In a robot's shoulder joint a short ring joins the reducer's fixed gear to the output bearing, and also carries the arm link outside it. 400 a year. z runs back from the bearing's face.

- Length 21.3, from bearing to gear. A gear cup 50.6 across turns inside, in grease.
- Bearing (z = 0): spigot 54.6 across and 5 long, then a nose of 54 with an O-ring at z = 6.6.
- Gear (z = 21.3): spigot of 54, 2.4 long, with an O-ring of 0.6 cord at the face.
- Twelve M3 screws on a 62 circle clamp all three together lengthwise.
- The link's 70 H7 bore slides over the ring. M3 screws come through it radially at z = 3, one every 30°; a 3 mm dowel takes the twelfth place. Some links use only nine screws.
- Peak torque 92 N m.
- No grease may leak.

All the fits are round and share one axis, so the ring is turned from 7075, then drilled. The harder alloy suits M3 threads that carry the arm.

The outside is 69.98 mm, a sliding fit in the link. The wall is about 8 mm, thick enough to be drilled both ways. The twelve lengthwise holes sit midway between the radial ones, which leaves almost 5 mm of metal between neighbours.

If only nine screws carry the torque, each takes 92 / 0.035 / 9 = 0.29 kN.

The radial holes break through into the bore, where grease could escape. They lie at z = 3, behind the bearing's 5 mm spigot, which shuts them. The bore is 54.6 mm there and narrows to 54 behind, over a short cone. The bearing's O-ring thus passes the holes without touching them and is squeezed only once it is beyond. At the gear's end a recess 0.45 mm deep holds the other O-ring and squeezes it by a quarter.

The part in CadQuery (millimetres):

```python
"""Gear housing 70. Here z runs forward: the bearing's face lies at z = -4, the gear's end at z = -25.3, and the radial holes at z = -7."""

import cadquery as cq

SLIP = 0.02  # a pilot is this much under its H7 bore
CLEAR = {2: 2.4, 2.5: 2.9, 3: 3.4, 4: 4.5, 5: 5.5, 6: 6.6, 8: 9, 10: 11}
D = 70
TEETH_D = 50.8
CUP = 21.3
PCD = 62
CASE_SCREWS = 12
RACE_W = 8
RADIAL_Z = 7
CLOCK_PIN = (3, 6)
BODY_PIN = 270
RACE_SPIGOT = 5
RACE_STEP = 0.6
GLAND_W = 0.8
GLAND_H = 0.45
CHAMFER = 0.3

pilot = round(TEETH_D + 2.7)
front = -RACE_W / 2
spline = front - CUP
ramp = front - RACE_SPIGOT
outer_r = (D - SLIP) / 2
pilot_r = pilot / 2
mouth_r = (pilot + RACE_STEP) / 2
gland_r = pilot_r + GLAND_W


def radial_hole(diameter, angle):
    """A hole from the outside into the bore, at an angle around the housing."""
    return (
        cq.Workplane("YZ", origin=(D / 2, 0, -RADIAL_Z))
        .circle(diameter / 2)
        .extrude(-10)
        .rotate((0, 0, 0), (0, 0, 1), angle)
    )


# The half section, with the recess for an O-ring at the mouth of the pilot bore
body = (
    cq.Workplane("XZ")
    .polyline([
        (pilot_r, spline + GLAND_H),
        (gland_r, spline + GLAND_H),
        (gland_r, spline),
        (outer_r - CHAMFER, spline),
        (outer_r, spline + CHAMFER),
        (outer_r, front - CHAMFER),
        (outer_r - CHAMFER, front),
        (mouth_r + CHAMFER, front),
        (mouth_r, front - CHAMFER),
        (mouth_r, ramp),
        (pilot_r, ramp - 0.8),
    ])
    .close()
    .revolve(360, (0, 0), (0, 1))
)

# The case screws pass between the radial screws
case_holes = (
    cq.Workplane("XY", origin=(0, 0, front))
    .polarArray(PCD / 2, 180 / CASE_SCREWS - BODY_PIN, 360, CASE_SCREWS)
    .circle(CLEAR[3] / 2)
    .extrude(-CUP)
)
body = body.cut(case_holes)

# A ring of radial screws; the dowel takes the place at the angle BODY_PIN
for k in range(1, CASE_SCREWS):
    body = body.cut(radial_hole(3, BODY_PIN + k * 360 / CASE_SCREWS))
body = body.cut(radial_hole(CLOCK_PIN[0], BODY_PIN))

result = body
```
